The last piece of the robot is the face that customers bolt tools to, again and again. It follows ISO 9409-1-50-4-M6, with its pin hole at 270°. Datum: the tool face, measured inward; angles run counter-clockwise seen from the tool, with the robot's cable socket at 180°.

Its back, at 13 mm, sits on a force sensor. The sensor has a 23.96 mm spigot 2.2 mm high, two 4 mm dowels standing 4 mm proud on a 50 mm circle at 0° and 180°, and four M4 screws on the same circle at 20° and every 90°, which enter 6 mm.

Around it is the wrist housing, bored 63.6 mm, starting 6.5 mm behind the tool face. Nothing stiff may bridge that gap, or the sensor reads wrong, yet dust and splashes must stay out.

The wrist gives up to 56 N m. Tools weigh up to 10 kg. 1,000 a year.

Threads that customers use again and again ask for a strong alloy: 7075-T6, turned, with each face's recess, threads and pin holes made in one set-up, then anodised.

The front is the standard's: 63 mm outside, a 31.5 mm recess, a 6 mm pin hole and four M6 threads at 45°, here 8.5 mm deep. With only 13 mm of thickness, front and rear holes overlap in depth. The sensor's pattern at 20° keeps them apart, with 5.8 mm of metal between M6 and M4.

At the back, a 24 mm recess centres the flange on the sensor's spigot. The dowels sit in short radial slots, so they only clock it and don't fight the spigot. At 56 N m each carries 56 / 0.05 = 1.1 kN.

A groove 0.9 mm deep, inside the housing's bore, takes a 1.5 mm O-ring. The ring has 1.2 mm of room, so it seals with a light squeeze and bridges the gap softly.

CAD program (build123d, mm):

```python
"""Tool flange. The tool face is at z = 0, and inward is -z."""

from build123d import *

CLOSE = 0.02
FLANGE_D = 63
FLANGE_PCD = 50
FLANGE_RECESS = 31.5
FLANGE_T = 13
SENSOR_PCD = 50
SENSOR_PILOT = (24, 2.5)
SENSOR_PIN = (4, 8)
SENSOR_SLOT = 2
PITCH = {2.5: 0.45, 3: 0.5, 4: 0.7, 5: 0.8, 6: 1, 8: 1.25, 10: 1.5}
DOWN = (Align.CENTER, Align.CENTER, Align.MAX)
FLIP = Rot(180, 0, 0)


def outline(points):
    """A polygon's corners; a third number chamfers that corner."""
    corners = []
    for before, here, after in zip([points[-1], *points], points, [*points[1:], points[0]]):
        at = Vector(*here[:2])
        corners += [at + (Vector(*p[:2]) - at).normalized() * here[2] for p in (before, after)] if len(here) > 2 else [at]
    return corners


def section(points, plane=Plane.XZ):
    return plane * Face(Wire.make_polygon(outline(points)))


def spaced(count, start=0):
    return [start + 360 * k / count for k in range(count)]


def around(radius, angles, z, facing=Location()):
    """Hole mouths on a circle; each one's z points out of the hole."""
    return [Rot(0, 0, a) * Pos(radius, 0, z) * facing for a in angles]


def drill(spots, d, depth):
    with Locations(*spots):
        Cylinder(d / 2, depth, align=DOWN, mode=Mode.SUBTRACT)


def tap(spots, d, depth):
    """A blind thread, its core drilled two pitches deeper."""
    drill(spots, d, depth)
    drill(spots, round(d - PITCH[d], 2), depth + 2 * PITCH[d])


def lead_in(spots, d, size=0.5):
    with Locations(*spots):
        Cone(d / 2 - size, d / 2 + size, 2 * size, align=DOWN, mode=Mode.SUBTRACT)


def sensor_spots(z, start):
    return around(SENSOR_PCD / 2, spaced(4, start), z, FLIP)


def sensor_pins(z, facing=FLIP):
    return around(SENSOR_PCD / 2, (0, 180), z, facing)


def pin_slots(z):
    """The sensor's spigot centres the flange; its dowels only clock it, in radial slots."""
    with BuildSketch(Plane.XY.offset(z)) as plan:
        with Locations(*sensor_pins(0, Location())):
            SlotCenterToCenter(SENSOR_SLOT, SENSOR_PIN[0] + CLOSE)
    return plan.sketch


def flange_spots(z):
    return around(FLANGE_PCD / 2, spaced(4, 45), z)


r, (pilot, deep) = FLANGE_D / 2, SENSOR_PILOT  # ISO 9409-1-50-4-M6, its face at z = 0
with BuildPart() as part:
    revolve(section([(0, deep - FLANGE_T), (pilot / 2, deep - FLANGE_T), (pilot / 2, -FLANGE_T, 0.3), (r, -FLANGE_T, 0.4), (r, -11.2), (r - 0.9, -11.2),
                     (r - 0.9, -9.2), (r, -9.2), (r, 0, 0.5), (FLANGE_RECESS / 2, 0, 0.5), (FLANGE_RECESS / 2, -6.2), (0, -6.2)]), Axis.Z)
    tap(flange_spots(0), 6, 8.5)
    drill(around(FLANGE_PCD / 2, [270], 0), 6, 6.2)
    drill(around(FLANGE_PCD / 2, [270], 0), 5.8, 7.2)
    lead_in(flange_spots(0) + around(FLANGE_PCD / 2, [270], 0), 6)
    tap(sensor_spots(-FLANGE_T, 20), 4, 7.5)
    extrude(pin_slots(-FLANGE_T), SENSOR_PIN[1] / 2 + 0.5, mode=Mode.SUBTRACT)

result = part.part
```
